People lift a 17 kg robot by a handle at each end. This is the front one, and it must take 150 N upward.

It mounts on a vertical wall in two round sockets, 8.6 mm wide and 106 mm apart, whose floors lie 10 mm behind its face. An M4 screw comes through the floor of each socket from behind and reaches 7 mm into the handle. Measured from the wall's face and the sockets' axes, a lid frame sticks out 3 mm, with its top 35 mm up. A camera housing begins 64 mm out and ends 31 mm up.

A gloved hand needs 30 mm clear between grip and frame, and must not touch the camera housing. The robot gets knocked about indoors, and hands wear off any coating. Quantity: 10 a year.

A single bent rod gives grip and legs without a joint. I choose 8 mm stainless 304, polished, so there's no coating to wear off.

The legs leave the wall straight, then turn up to 67° from level with a 12 mm bend. After 35 mm of straight leg, 14 mm bends lead into the bar. Its axis ends 35 mm out and 52 mm above the sockets. That leaves 32 mm between bar and frame, and 25 mm to the camera housing's plane. Between the legs there is 98 mm, which is too little for a glove: a large hand is about 97 mm across the knuckles, and a work glove adds 10 mm or more. Before it's made, the legs and their sockets must move from 106 to 126 mm apart (`HANDLE_X = 63`), which leaves 118 mm.

At the socket's floor each leg bends under 150 × 45.2 / 2 = 3,390 N mm. With the M4 thread in the rod that is 72 N/mm², about a third of 304's yield. Each end is tapped 9 mm deep and pulled square against its socket's floor.

The part in build123d (millimetres):

```python
"""Handle."""

import math
from collections import namedtuple
from build123d import *

RIGHT = Vector(1, 0, 0)
UP = Vector(0, 0, 1)
TRIPOD = 6.35  # 1/4-20 UNC, the camera's mounting thread
THREAD_PITCH = {2: 0.4, 3: 0.5, 4: 0.7, 5: 0.8, 6: 1, TRIPOD: 1.27}
HANDLE_D = 8
HANDLE_X = 53
HANDLE_STUB = 15
HANDLE_R = (12, 14)
HANDLE_CRANKS = {"front": (67, 35), "rear": (52, 23)}  # lean and leg: each bar stands 30 or more clear of the frame


def at(origin, z_dir=UP, x_dir=None):
    return Location(Plane(origin=origin, x_dir=x_dir, z_dir=z_dir))


def polar(radius, angle):
    return radius * math.cos(math.radians(angle)), radius * math.sin(math.radians(angle))


Drilling = namedtuple("Drilling", "at along d depth tap thread sink ream", defaults=(0, 0, 0, False))


def tapped(size, points, thread, along=-UP):
    pitch = THREAD_PITCH[size]
    return [Drilling(Vector(p), along, round(size - pitch, 2), thread + 3 * pitch, size, thread) for p in points]


def drill(holes):
    """Cuts the holes from the part in hand; a thread stands at its major diameter."""
    tools = []
    for h in holes:
        r = (h.tap or h.d) / 2
        mouth = [(h.sink / 2, 0), (r, h.sink / 2 - r)] if h.sink else [(r, 0)]
        core = [(r, h.thread), (h.d / 2, h.thread)] if h.tap else []
        section = [(0, 0), *mouth, *core, (h.d / 2, h.depth), (0, h.depth)]
        face = Face(Wire.make_polygon([(a, 0, b) for a, b in section]))
        tools.append(Solid.revolve(face, 360, Axis.Z).moved(at(h.at, h.along)))
    add(tools, mode=Mode.SUBTRACT)


HANDLE_THREADS = tapped(4, [(x, 0, 0) for x in (-HANDLE_X, HANDLE_X)], 9, UP)
HANDLE_BAR = 2 * (HANDLE_X - HANDLE_R[1])


def handle(angle, leg_length):
    """Leaves the wall along z, and is cranked up toward y. z = 0 is the sockets' floor, 10 behind the wall's face."""
    (crank, corner), lean = HANDLE_R, Vector(0, *polar(1, angle)[::-1])
    with BuildPart() as part:
        with BuildLine() as path:
            for x in (-HANDLE_X, HANDLE_X):
                stub = Line((x, 0, 0), (x, 0, HANDLE_STUB))
                knee = TangentArc(stub @ 1, stub @ 1 + Vector(0, crank * (1 - lean.Z), crank * lean.Y), tangent=UP)
                leg = Line(knee @ 1, knee @ 1 + lean * leg_length)
                top = TangentArc(leg @ 1, leg @ 1 + lean * corner - RIGHT * math.copysign(corner, x), tangent=lean)
            Line(top @ 1, top @ 1 - RIGHT * HANDLE_BAR)
        with BuildSketch():
            with Locations((-HANDLE_X, 0)):
                Circle(HANDLE_D / 2)
        sweep(path=path.wire())
        drill(HANDLE_THREADS)
    return part.part


result = handle(*HANDLE_CRANKS['front'])
```
